- Closes each end of a permanent-magnet rotor and gives metal to remove when the rotor is balanced.
- Pressed on a ground shaft seat of 36.06.
- Datum: the rotor's end face. Magnets end there, between radius 33 and 39.7; their flux must not be shorted.
- A fixed bearing boss stands 4 mm from that face at the front end.
- The rotor enters through a stator bore of 81.5.
- Up to 3,000 r/min, around 100 °C.
- Two per motor, 60,000 a year.

Ordinary steel against the magnets' ends would carry flux from pole to pole, so the plate is non-magnetic 304.

It is a plain disc, blanked and pierced in one stroke. A punched hole is partly torn, so the bore is then turned to 36.00, which makes it 0.06 tight on the seat. A 0.3 chamfer starts it on the shaft.

At 3 mm thick it leaves 1 mm to the fixed boss. A flat-bottomed 5 mm hole 2 deep removes 0.31 g, which at radius 34 corrects about 10 g mm without breaking through. The 76 mm outside covers most of each magnet's end, and passes the stator bore with 2.75 a side.

The model, in CadQuery:

```python
"""Balance plate."""

import cadquery as cq

CORE_BORE = 36
PLATE_D, PLATE_T = 76, 3

PLATE_BORE = [(CORE_BORE / 2 + 0.3, PLATE_T), (CORE_BORE / 2, PLATE_T - 0.3), (CORE_BORE / 2, 0)]

plate = (
    cq.Workplane("XZ")
    .polyline([*PLATE_BORE, (PLATE_D / 2, 0), (PLATE_D / 2, PLATE_T)])
    .close()
    .revolve(360, (0, 0, 0), (0, 1, 0))
)

result = plate
```
